This part closes the back of a hand and forearm prosthesis. x runs across, y from knuckles to elbow, z toward the palm.

The palm shell's rim lies at z 30.5; from y 222 it bends 31 degrees palmward at 45 mm radius. M3x6 screws pass through 2.2 mm of shell at (±25.5, 104.5), (±31, 181.5) and (-35, 47). The shell's seats there end at z 31.1. They are 7.3 mm round at (-25.5, 104.5), a 7.3 x 8 slot at (31, 181.5), otherwise 8 mm round.

Servos reach z 8.8 between y 111 and 180, and need air. The wearer reaches a switch (4, 187) whose lever ends at z 12, a charging socket (4, 194), a button (-6, 189) and lamps (-6, 195).

Two M4 harness screws pass through into 8 mm bosses at (26.5, 17.8, -18.1) and (-31.5, 20.4, -11.4), from (0, 235, 30) in axes turned with the bend, then by -1 degree about their own z.

Four fingers hinge at (-32.5, 3, 27), (-8.5, -10, 21), (16, -6, 28.5) and (39, 10.5, 31.5). With the fingers straight, the clevises on their backs reach 14.6 mm below these hinges in z, and run in under the cover's front edge. As the fingers' outer joints bend, the clevises swing out in front of that edge and down, to 29 mm below the hinges.

Rain and knocks; 20 yearly. Rain also gets into the shell through two slots beside the wearer's socket, near (-27, 214) and (31, 230), and has to leave through this cover.

Twenty a year don't pay for a mould, so the cover is sintered in PA12 with 2.5 mm walls, then painted.

Five 7 mm spigots hold brass inserts. They cross a 1 mm seam gap and enter the shell by 0.6 mm. Two pieces printed apart can differ by about 0.4 mm over the 95.5 mm between the round seat and the slot. So only the spigot in the round 7.3 mm seat locates, and the slot stops the cover from turning. The insert holes are drilled to size.

Four vents, 6.4 mm wide, let air in at the wrist end of the servos. The controls lie in an oval opening, 52 by 69 mm, with a 1.5 mm floor at z 14.9. The switch lever ends well inside the outer face, where it can't catch on clothing. Four 3 mm drains in the floor let out the rain that gets in through the shell's slots.

The cover doesn't keep rain off what lies inside. With the back of the hand up, rain falls through the vents onto the first servo, and through the oval's wrist end onto the last. It reaches the controller board behind the floor through the switch's slot (6.2 by 3.2 mm), through the holes for the button (4.6 mm) and the lamps (4 mm), through the 0.6 mm gap round the charging socket, and past the floor's edge, which starts 6 mm inside the oval's wrist end. The servos need the vents' air, the controls need their holes, and the floor can't reach the oval's wrist end, since the last servo stands there, down to z 8.8. So what lies inside has to stand the rain. The board's designer is asked for a conformal coating and silicone grease in the plugs. The coating can't protect the inside of the switch and the button, so both are asked for as sealed types that fit the same holes. The servo carrier's designer is asked for a 0.7 mm bead of neutral-cure silicone along the case joints and lead outlets that lie outside the carrier, and round each servo where it enters the carrier. The gap there is only 0.15 mm a side, too little for a bead along the joint inside, but water would creep through it to the gears. The servos stand only 1.8 mm apart, so the beads between them have to be laid as each servo goes in. Some rain can run on into the palm shell, where the battery lies, so the battery's designer is asked for a pack with a potted protection board.

A bar across the elbow end carries three harness holes, 5 mm wide, two of them over the bosses.

The model, in build123d:

```python
"""Back cover."""

import math
from bisect import bisect
from functools import cache
from itertools import accumulate
from build123d import *

LEAD_IN = 0.3
KNUCKLES = [((-32.5, 3, 27), -5), ((-8.5, -10, 21), -1.5), ((16, -6, 28.5), 2), ((39, 10.5, 31.5), 6)]
FINGER_DIP = 1.5
THUMB_AT, THUMB_RISE = (-19, 33, 76), 57.5
THUMB_YAW, THUMB_ROLL = -3, -10         # the thumb is turned so that it closes on the index finger, pad to pad
DIGITS = [Pos(at) * Rot(0, 0, fan - 90) * Rot(0, FINGER_DIP, 0) for at, fan in KNUCKLES]
DIGITS.append(Pos(THUMB_AT) * Rot(0, 0, THUMB_YAW - 90) * Rot(0, -THUMB_RISE, 0) * Rot(180 + THUMB_ROLL, 0, 0))
WALL, SEAM, SEAM_GAP, SKIN_STEP = 2.5, 30, 1, 4.5
ELBOW_Y, CUFF_ANGLE, CUFF_YAW, ELBOW_R = 235, 31, -1, 45
CUFF = Pos(0, ELBOW_Y, SEAM) * Rot(CUFF_ANGLE, 0, CUFF_YAW)       # y along the cuff, z toward its palm side
ELBOW_LEG = ELBOW_R * math.tan(math.radians(CUFF_ANGLE / 2))
ELBOW_ARC = ELBOW_R * math.radians(CUFF_ANGLE)
COVER_END = 29.5                        # along the cuff


def both(half):
    """A section's control points from those of one side."""
    return [(-x, z) for x, z in half] + [(x, z) for x, z in half[::-1] if x]


def front_row(wide, top):
    return both([(wide, 22), (wide, 33), (wide - 3, top - 4), (26, top - 0.5), (17, top), (8, top), (0, top)])


def back_row(wide, low):
    deep = (SEAM - low) / 28
    return both([(wide, 36), (wide, 27), *[(x * wide / 37, SEAM - z * deep) for x, z in
                                           [(34.5, 12), (29.5, 19), (24, 22.7), (19, 25), (14, 26.6), (8.5, 27.6), (3, 28)]]])


PALM_KNUCKLES = [(-43, 22), (-43, 30), (-42, 35), (-25, 35), (-19, 27.5), (-10, 28.7), (-1, 27.5), (6, 36.5), (17, 35.5), (28, 38), (45, 41), (48, 32), (47, 22)]
PALM_NET = [
    (-12, PALM_KNUCKLES), (0, PALM_KNUCKLES),
    (12, [(-43, 22), (-44, 30), (-43, 37), (-27, 35), (-18, 31), (-10, 31), (-2, 32), (6, 37), (17, 36.5), (28, 38), (45, 41), (48, 32), (47, 22)]),
    (22, [(-43, 22), (-44, 31), (-41, 42), (-29, 41), (-15, 39), (-8, 36), (-1, 36), (7, 39), (17, 39), (28, 39), (44, 41.5), (48, 32), (47, 22)]),
    (25, [(-43, 22), (-43, 32), (-37, 50), (-26, 57), (-13, 58), (-7, 44), (-1, 38), (7, 39), (17, 40), (28, 41), (43, 41), (47, 32), (47, 22)]),
    (28, [(-43, 22), (-43, 34), (-33, 57), (-25, 80), (-11, 81), (-7, 53), (-2, 40), (7, 40), (17, 40), (28, 41), (43, 41), (47, 32), (47, 22)]),
    (40, [(-43, 22), (-42, 35), (-33, 64), (-31, 90), (-6, 91), (-7, 58), (-1, 44), (8, 42), (18, 42), (28, 43), (42, 43), (46, 32), (46, 22)]),
    (53, [(-42, 22), (-41, 35), (-32, 61), (-28, 82), (-10, 82), (-8, 58), (0, 47), (9, 45), (19, 45), (29, 47), (41, 46), (45, 32), (45, 22)]),
    (66, [(-40, 22), (-39, 34), (-34, 54), (-27, 68), (-15, 68), (-8, 56), (1, 49), (10, 48), (19, 48), (29, 48), (39, 46), (44, 32), (44, 22)]),
    (82, [(-37, 22), (-37, 33), (-34, 46), (-26, 55), (-16, 56), (-7, 51), (1, 49), (10, 48), (19, 48), (28, 48), (37, 45), (43, 32), (43, 22)]),
    (96, [(-36, 22), (-36, 33), (-33, 43), (-26, 47), (-17, 48), (-8, 48), (0, 47), (9, 47), (18, 47), (27, 47), (36, 43), (41, 33), (41, 22)]),
    (106, front_row(37, 45.5)), (111, front_row(37, 46)), (128, front_row(37.5, 46)), (160, front_row(38, 46)), (195, front_row(38, 46.5)),
    (218, front_row(38, 46.5)), (235, front_row(38.5, 47.5)), (252, front_row(37.5, 45)), (270, front_row(34, 42))]
BACK_KNUCKLES = [(-43, 36), (-43, 24), (-40, 11), (-33, 6), (-24, 8), (-17, 4), (-9, 0), (-2, 3), (4, 10), (10, 9), (17, 8), (23, 11), (27, 14), (32, 12), (41, 11), (47, 16), (47, 26), (47, 36)]
BACK_NET = [
    (-14, BACK_KNUCKLES), (2, BACK_KNUCKLES), (22, BACK_KNUCKLES),
    (46, [(-42, 36), (-42, 25), (-39, 14), (-33, 8), (-25, 8), (-19, 4), (-12, 1), (-5, 3), (1, 7), (7, 6), (14, 6), (20, 8), (25, 11), (30, 11), (38, 11), (44, 16), (46, 26), (46, 36)]),
    (70, [(-38, 36), (-38, 26), (-35, 17), (-30, 10), (-24, 7), (-19, 5), (-13, 3), (-8, 2), (-2, 3), (4, 3), (11, 3), (17, 5), (22, 7), (28, 9), (35, 12), (41, 17), (44, 27), (44, 36)]),
    (92, [(-36, 36), (-36, 27), (-33, 18), (-28, 12), (-23, 8), (-18, 6), (-13, 4), (-8, 3), (-3, 3), (3, 3), (9, 3), (16, 5), (21, 6), (27, 9), (33, 12), (39, 18), (42, 27), (42, 36)]),
    (106, back_row(37, 3)), (111, back_row(37, 2.5)), (128, back_row(37.5, 2)), (160, back_row(38, 1)), (195, back_row(38, 0.5)),
    (218, back_row(38, 1)), (235, back_row(38, 0.5)), (252, back_row(37, -0.5)), (270, back_row(35.5, -0.5))]
COVER_FRONT = [(-50, 8.5), (-38, 7.5), (-28, 4), (-15, -7.5), (1, -9), (3, -4), (26.5, -0.5), (27.5, 11.5), (41, 13), (52, 16.5)]
COVER_CHEEKS = [(40, 52, [(11, 14), (16, 19), (21.5, 30)]), (-50, -36, [(7, 22), (11.5, 27), (11.5, 30)])]
WRIST_NOTCH_Y, WRIST_NOTCH, WRIST_DIMPLE = 108, 3, (37, 26.2)      # a dimple below the seam, as wide as the notch above it in the palm shell
DRAINS, DRAIN_D = [(x, y) for x in (-28.5, 28.5) for y in (200, 225)], 3      # rain that gets in through the palm shell's slots leaves through the floor, then the oval
KNUCKLE_GROOVES = [((-32.4, 9), (-30.8, 29.5)), ((-9, -4), (-8.6, 16.5)), ((15.6, 0.5), (14.9, 21.5)), ((37.5, 15), (35, 35))]
KNUCKLE_GROOVE_W, KNUCKLE_GROOVE_DEEP = 2, 1
SCALLOP_Y, SCALLOP_Z, SCALLOP_R, SCALLOP_LONG = 2.4, -16.1, (1.9, 0.5), 10      # two in the cover's edge over the middle finger's clevis, and two over the ring finger's
VENTS, VENT_W = [(6, 94.5, 122), (17.5, 105, 123)], 6.4       # x each side, from y, to y
SIDE_SLOT_AT, SIDE_SLOT_TILT, SIDE_SLOT, SIDE_SLOT_W, SIDE_SLOT_DEEP, SIDE_SLOT_R = (-28.8, 145, 11), 43, 42, 6.5, 3, 3.6
OVAL = [(0, 177), (16, 183), (24, 197), (26, 215), (22, 234), (12, 243), (0, 246)]
LUGS, LUG_LONG, LUG_SKEW, LUG_CROWN = [19, 71.5], 16, -2.5, (0, -32.3)     # the harness bars across the back, past the elbow's bend: the first is the cover's, the second the palm shell's
LUG_ENDS = [((33.3, -26.5), (35.8, -6), [7.5]), ((-30.5, -34.3), (-37.8, -3.5), [8, 22.5])]     # each end face, and the rings along it
LUG_RING_D, LUG_RING_H, LUG_HOLE, LUG_SINK = 12.6, 0.7, 5, 7.5
LUG_SEAT = 0.3
LUG_BOSS = 8
LUG_GAP = 0.3
CUP_SEATS = {0: 7.5, 2: 4}
COVER_SCREWS = [(-25.5, 104.5), (25.5, 104.5), (-31, 181.5), (31, 181.5), (-35, 47)]
BOSS_D = 8.6
SPIGOT_D = 7
SPIGOT = 0.6
INSERT_D = 4
INSERT_HOLE = 5
BOSS_TOP = SEAM + SEAM_GAP / 2 + SPIGOT
BATTERY_Y = 208
TRAY_TOP = 29.3
TRAY_T = 1.6
STAND_OFF = 3
BOARD = Pos(0, BATTERY_Y, TRAY_TOP - TRAY_T - STAND_OFF) * Rot(0, 180, 0)       # under the tray, its parts toward the back cover
SWITCH_AT = (-4.2, -20.8)
LEVER = (2.5, 2, 6)
SWITCH_TRAVEL = 2.5
CHARGE_AT, CHARGE_SOCKET = (-4, -14), (11, 4.6, 8.4)
BUTTON_AT = (6.3, -19)
BUTTON_HOLE = 4.6
LAMP_AT = (6.3, -12.6)
LAMP_HOLE = 4
PANEL_LOW, PANEL_TOP, PANEL_PLAY = 14.9, 16.4, 0.6      # a floor deep in the cover's oval hides the board, and lets its controls through
PANEL = [(183, 18), (191, 18), (191, 40), (247, 40)]        # y, half width
MAX = (Align.CENTER, Align.CENTER, Align.MAX)


def way(place, x, y, z):
    """A direction of a placed piece, in the product's frame."""
    return tuple(round(v, 6) for v in (place * Pos(x, y, z)).position - place.position)


def outline(points, radius=0, eyes=(), plane=Plane.XZ):
    """A polygon with rounded corners, and round eyes (x, y, radius) added to it."""
    with BuildSketch(plane) as sketch:
        with BuildLine():
            FilletPolyline(*points, radius=radius, close=True) if radius else Polyline(*points, close=True)
        make_face()
        for x, y, r in eyes:
            with Locations((x, y)):
                Circle(r)
    return sketch.sketch


def mirrored(half):
    """An outline that is symmetric about x, from its upper half."""
    return half + [(x, -y) for x, y in half[::-1]]


def plan_of(half, z):
    """A level outline that is symmetric about y, from its half widths along y."""
    return outline([(x, y) for y, x in mirrored(half)], plane=Plane.XY.offset(z))


def block(x0, x1, y0, y1, z0, z1):
    return Solid.make_box(x1 - x0, y1 - y0, z1 - z0, Plane((x0, y0, z0)))


def post(x, y, d, z0, z1):
    return Solid.make_cylinder(d / 2, z1 - z0, Plane((x, y, z0)))


def bar(a, b, d):
    """A cylinder from one point to another."""
    a, b = Vector(a), Vector(b)
    return Solid.make_cylinder(d / 2, (b - a).length, Plane(a, z_dir=b - a))


def insert_hole(x, y, z, d=INSERT_D, deep=INSERT_HOLE):
    """For a heat-set insert, with a lead-in."""
    mouth = Solid.make_cone(d / 2, d / 2 + 2 * LEAD_IN, 2 * LEAD_IN, Plane((x, y, z - LEAD_IN)))
    return post(x, y, d, z - deep, z).fuse(mouth)


def on_spline(points, t):
    """The point at t (0 to the number of spans) on the cubic B-spline of these control points."""
    spans = len(points) - 3
    knots, k = [0, 0, 0, *range(spans + 1), spans, spans, spans], max(min(int(t), spans - 1), 0)
    near = points[k:k + 4]
    for r in (1, 2, 3):
        shares = [(t - knots[k + i + r]) / (knots[k + i + 4] - knots[k + i + r]) for i in range(4 - r)]
        near = [[a + (b - a) * s for a, b in zip(near[i], near[i + 1])] for i, s in enumerate(shares)]
    return near[0]


def round_elbow(x, y, z):
    """Carries a point of the straight arm round the bend into the cuff."""
    run = y - (ELBOW_Y - ELBOW_LEG)
    if run <= 0:
        return Vector(x, y, z)
    turn, past, radius = min(run, ELBOW_ARC) / ELBOW_R, max(run - ELBOW_ARC, 0), SEAM + ELBOW_R - z
    return Vector(x, ELBOW_Y - ELBOW_LEG + radius * math.sin(turn) + past * math.cos(turn), SEAM + ELBOW_R - radius * math.cos(turn) + past * math.sin(turn))


def even_steps(columns, spans):
    """Places along a net at which its sections stand evenly apart, so that a loft through them doesn't bulge."""
    fine = [i / 20 for i in range(20 * spans + 1)]
    rows = [[on_spline(column, t) for column in columns] for t in fine]
    run = [0, *accumulate(sum(map(math.dist, a, b)) / len(a) for a, b in zip(rows, rows[1:]))]
    count = round(run[-1] / SKIN_STEP)
    spots = [(bisect(run, s := run[-1] * k / count) - 1, s) for k in range(count)]
    return [fine[i] + (s - run[i]) / (run[i + 1] - run[i]) / 20 for i, s in spots] + [spans]


@cache
def skin(side, inset=0.0, spans=None):
    """The palm side (1) or the back (-1) as a solid, lofted through sections of its net; inset moves its face inward."""
    net = PALM_NET if side > 0 else BACK_NET
    columns = list(zip(*[[(x, y, z) for x, z in row] for y, row in net]))
    steps, across, sections = even_steps(columns, spans or len(net) - 3), 2 * (len(columns) - 3), []
    for t in steps:
        row, ahead = ([on_spline(column, t + step) for column in columns] for step in (0, 0.001))
        points = []
        for j in range(across + 1):
            p = Vector(on_spline(row, j / 2))
            normal = (Vector(on_spline(row, j / 2 + 0.001)) - p).cross(Vector(on_spline(ahead, j / 2)) - p).normalized() * side
            x, y, z = p - normal * inset
            if t in (0, steps[-1]):          # a room runs past the open ends and the rim
                y = p.Y + 0.2 * inset * (1 if t else -1)
            if j in (0, across):
                z = p.Z - 0.4 * inset * side
            points.append(round_elbow(x, y, z))
        sections.append(Wire([Edge.make_spline(points, parameters=list(range(across + 1))), Edge.make_line(points[-1], points[0])]))
    return Solid.make_loft(sections)


def past_seam(side):
    """All that lies beyond the rim of the palm shell (1) or the back cover (-1)."""
    z, bend = SEAM + side * SEAM_GAP / 2, ELBOW_Y - ELBOW_LEG
    end = bend + ELBOW_ARC + COVER_END - ELBOW_LEG + side * 0.3
    flat = lambda y, z: tuple(round_elbow(0, y, z))[1:]
    closing = [flat(end, -30), (300, -40), (-30, -40)] if side > 0 else [flat(end, -30), (360, 0), (360, 110), (-30, 110)]
    with BuildPart() as part:
        with BuildSketch(Plane.YZ):
            with BuildLine():
                ThreePointArc(flat(bend, z), flat(bend + ELBOW_ARC / 2, z), flat(bend + ELBOW_ARC, z))
                Polyline(flat(bend + ELBOW_ARC, z), flat(end, z), *closing, (-30, z), flat(bend, z))
            make_face()
        extrude(amount=60, both=True)
    return part.part


def before(edge, radius):
    """All that lies in front of a shell's stepped knuckle edge."""
    with BuildPart() as part:
        extrude(outline([*edge, (edge[-1][0], -30), (edge[0][0], -30)], radius, plane=Plane.XY), amount=60, both=True)
    return part.part


def lug_place(y):
    return CUFF * Pos(0, y, 0) * Rot(0, 0, LUG_SKEW)


def lug_seats(y):
    """The ringed holes of a bar: each with z out of its end face."""
    seats = []
    for (x0, z0), (x1, z1), runs in LUG_ENDS:
        along = Vector(x1 - x0, 0, z1 - z0).normalized()
        seats += [lug_place(y) * Location(Plane(Vector(x0, 0, z0) + along * run, z_dir=Vector(0, x0, 0).cross(along))) for run in runs]
    return seats


def lug_bar(y):
    right, left = LUG_ENDS
    with BuildPart() as part:
        extrude(outline([right[1], right[0], LUG_CROWN, left[0], left[1]], 1.5, plane=Plane(lug_place(y) * Location(Plane.XZ))), amount=LUG_LONG / 2, both=True)
        with Locations(*lug_seats(y)):
            Cone(LUG_RING_D / 2 + LUG_RING_H, LUG_RING_D / 2 - LUG_RING_H, 2 * LUG_RING_H)
    return part.part


def lug_holes(y, depths):
    with BuildPart() as part:
        for seat, deep in zip(lug_seats(y), depths):
            with Locations(seat * Pos(0, 0, 1)):
                Cylinder(LUG_HOLE / 2, deep + 1, align=MAX)
                Cone(LUG_HOLE / 2, LUG_SINK / 2 + 0.3, LUG_SEAT + 1, align=MAX)
    return part.part


CUP_INSERTS = [lug_seats(LUGS[0])[k] * Pos(0, 0, -deep - LUG_GAP) for k, deep in CUP_SEATS.items()]


def cover_bosses(d, z0, z1):
    """Those that stand close to a side wall are tied to it."""
    ties = [block(min(x, 1.4 * x), max(x, 1.4 * x), y - 3, y + 3, z0, z1) for x, y in COVER_SCREWS if abs(x) > 30]
    return [post(x, y, d, z0, z1) for x, y in COVER_SCREWS] + ties


rim = SEAM - SEAM_GAP / 2
pocket = Pos(SIDE_SLOT_AT) * Rot(0, 180 + SIDE_SLOT_TILT, 0) * Rot(0, 0, 90)       # z points out of the wall
with BuildPart() as room:
    add(skin(-1, WALL))
    for boss in [*cover_bosses(BOSS_D, 0, 40), *[lug_seats(LUGS[0])[k] * post(0, 0, LUG_BOSS, -deep, 0) for k, deep in CUP_SEATS.items()]]:
        add(boss, mode=Mode.SUBTRACT)
    extrude(plan_of(PANEL, PANEL_LOW), amount=PANEL_TOP - PANEL_LOW, dir=(0, 0, 1), mode=Mode.SUBTRACT)
    with BuildSketch(Plane(pocket)):
        RectangleRounded(SIDE_SLOT + 3, SIDE_SLOT_W + 3, 3)
    extrude(amount=SIDE_SLOT_DEEP + 1.4, both=True, mode=Mode.SUBTRACT)
with BuildPart() as side_slot:
    with BuildSketch(Plane(pocket)):
        RectangleRounded(SIDE_SLOT, SIDE_SLOT_W, 1.8)
    extrude(amount=SIDE_SLOT_DEEP, both=True)
    add(pocket * bar((-SIDE_SLOT, 0, SIDE_SLOT_R - SIDE_SLOT_DEEP + 0.1), (SIDE_SLOT, 0, SIDE_SLOT_R - SIDE_SLOT_DEEP + 0.1), 2 * SIDE_SLOT_R), mode=Mode.INTERSECT)
with BuildPart() as grooves:
    with BuildSketch():
        for a, b in KNUCKLE_GROOVES:
            SlotCenterPoint((Vector(a) + Vector(b)) / 2, b, KNUCKLE_GROOVE_W)
    extrude(amount=20)
    add(skin(-1, KNUCKLE_GROOVE_DEEP, 4), mode=Mode.SUBTRACT)
with BuildPart() as cover:
    add(skin(-1))
    add(lug_bar(LUGS[0]))
    add(past_seam(-1), mode=Mode.SUBTRACT)
    add(room.part, mode=Mode.SUBTRACT)
    add(before(COVER_FRONT, 1.5), mode=Mode.SUBTRACT)
    for x0, x1, edge in COVER_CHEEKS:
        extrude(outline([*edge, (0, SEAM), (0, edge[0][1])], plane=Plane.YZ.offset(x0)), amount=x1 - x0, dir=(1, 0, 0), mode=Mode.SUBTRACT)
    add(grooves.part, mode=Mode.SUBTRACT)
    add([digit * Solid.make_cone(*SCALLOP_R, SCALLOP_LONG, Plane((0, s * SCALLOP_Y, SCALLOP_Z), z_dir=(-1, 0, 0))) for digit in DIGITS[1:3] for s in (1, -1)], mode=Mode.SUBTRACT)
    with Locations((WRIST_DIMPLE[0], WRIST_NOTCH_Y, WRIST_DIMPLE[1])):
        Sphere(WRIST_NOTCH / 2, mode=Mode.SUBTRACT)
    add(lug_holes(LUGS[0], [22] * 3), mode=Mode.SUBTRACT)
    for seat in CUP_INSERTS:        # flat seats, open upward, for the bosses of the socket's cup
        with BuildSketch(Plane(seat * Pos(0, 0, LUG_GAP))):
            up = Vector(way(seat.inverse(), 0, 0, LUG_BOSS / 2)[:2])
            SlotCenterPoint(up, 2 * up, LUG_BOSS + 2 * LUG_GAP)
        extrude(amount=-LUG_BOSS, mode=Mode.SUBTRACT)
    # vents, and the oval through which the switch, the button and the charging socket are reached; rain gets in here, so what lies inside has to stand it
    with BuildSketch(Plane.XY.offset(-5)):
        for x, y0, y1 in VENTS:
            with Locations((x, (y0 + y1) / 2), (-x, (y0 + y1) / 2)):
                SlotOverall(y1 - y0, VENT_W, rotation=90)
        with BuildLine():
            Spline(*OVAL, *[(-x, y) for x, y in OVAL[-2:0:-1]], periodic=True)
        make_face()
    extrude(amount=PANEL_LOW + 5, dir=(0, 0, 1), mode=Mode.SUBTRACT)
    with BuildSketch(Plane(BOARD)):
        with Locations(SWITCH_AT):
            RectangleRounded(LEVER[0] + SWITCH_TRAVEL + 2 * PANEL_PLAY, LEVER[1] + 2 * PANEL_PLAY, PANEL_PLAY)
        with Locations(CHARGE_AT):
            SlotOverall(CHARGE_SOCKET[0] + 2 * PANEL_PLAY, CHARGE_SOCKET[1] + 2 * PANEL_PLAY)
        for place, d in ((BUTTON_AT, BUTTON_HOLE), (LAMP_AT, LAMP_HOLE)):
            with Locations(place):
                Circle(d / 2)
    extrude(amount=BOARD.position.Z - PANEL_LOW + 1, mode=Mode.SUBTRACT)
    add(side_slot.part, mode=Mode.SUBTRACT)
    add([post(x, y, DRAIN_D, PANEL_LOW - 0.1, PANEL_TOP + 0.1) for x, y in DRAINS], mode=Mode.SUBTRACT)
    # spigots that locate it in the palm shell, with the inserts
    add([post(x, y, SPIGOT_D, rim - 1, BOSS_TOP) for x, y in COVER_SCREWS])
    chamfer(cover.edges().filter_by(GeomType.CIRCLE).filter_by(lambda e: abs(e.center().Z - BOSS_TOP) < 0.01 and abs(e.radius - SPIGOT_D / 2) < 0.01), LEAD_IN)
    add([insert_hole(x, y, BOSS_TOP) for x, y in COVER_SCREWS], mode=Mode.SUBTRACT)

result = cover.part
```
